On a racing quadcopter this part holds a small video camera and shields it when the nose hits something. Datum: lens axis, on this part's back; x to the side, mm.

- The camera body, 13 wide, 14 high and 7.5 deep, is glued to the back. Its lens barrel, 9.8 across, points forward and stands 2.9 proud of the body.
- The picture must stay level, so the camera may not turn while the glue sets.
- Two 2.9 mm tapping screws at x ±15.75 enter a bracket, whose end faces are 11 high and reach x ±18.75.
- Propellers sweep to within 23.5 of the lens axis on both sides.
- Camera mass is 3 g; crash knocks come from the front, in sun and on grass.
- Build quantity: five a year.

A plate 2.5 mm thick would leave the lens barrel 0.4 mm proud. A wall or flat ground meets the screws' pan heads first, which stand 2.4 mm proud, but a pole or branch that comes between them would strike the barrel first and push on the camera's glue. So the plate is 3.5 mm thick (`FACE_T`), which sets the barrel 0.6 mm behind its front; the screws, 9.5 mm long, still enter the bracket by 6 mm. The 10.4 mm lens hole gives 0.3 mm play a side.

The plate is 39 mm wide, enough to cover the bracket's ends and still 4 mm short of the propellers. The ends are 11 mm high like the bracket's. The middle swells to about 19 mm, which leaves some 4 mm of material above and below the lens hole.

Two ribs on the back, 13.6 mm apart and 5 mm deep, hold the camera's sides. Their play of 0.3 mm a side would still let it turn by about 2.5° (0.6 mm over its height of 14 mm), so it is pressed flat against one rib while the glue sets. Plain 3.4 mm holes pass the screws.

It is printed solid in ASA with its front on the bed, so the visible face comes out flat and the ribs rise from the back without support.

The part in build123d (millimetres):

```python
"""Camera plate."""

from build123d import *

UP = (Align.CENTER, Align.CENTER, Align.MIN)
DOWN = (Align.CENTER, Align.CENTER, Align.MAX)
LEAD_IN, PLAY = 0.3, 0.3  # play a side where a bought part lies in a printed one
M3_CLEAR = 3.4
FACE_W, FACE_END_H, FACE_H, FACE_T, FACE_END_R, FACE_PEAK_R = 39, 11, 19.5, 3.5, 1.5, 12  # thick enough to keep the lens barrel behind the front
FACE_SCREW_X = 15.75
LENS_HOLE = 10.4
CAM_W = 13
CAM_H = 14
CAM_RIB_T = 1.4
CAM_RIB_H = 5

with BuildPart() as plate:
    with BuildSketch() as lozenge:
        x, y = FACE_W / 2, FACE_END_H / 2
        Polygon((x, -y), (x, y), (0, FACE_H / 2), (-x, y), (-x, -y), (0, -FACE_H / 2), align=None)
        fillet(lozenge.vertices().group_by(Axis.X)[1], FACE_PEAK_R)
        fillet([v for v in lozenge.vertices() if abs(v.X) > x - 0.01], FACE_END_R)
        Circle(LENS_HOLE / 2, mode=Mode.SUBTRACT)
        with GridLocations(2 * FACE_SCREW_X, 0, 2, 1):
            Circle(M3_CLEAR / 2, mode=Mode.SUBTRACT)
    extrude(amount=FACE_T)
    Cone(LENS_HOLE / 2 + LEAD_IN, LENS_HOLE / 2, LEAD_IN, align=UP, mode=Mode.SUBTRACT)
    with GridLocations(CAM_W + 2 * PLAY + CAM_RIB_T, 0, 2, 1):  # ribs that keep the camera level
        Box(CAM_RIB_T, CAM_H, CAM_RIB_H, align=DOWN)

result = plate.part
```
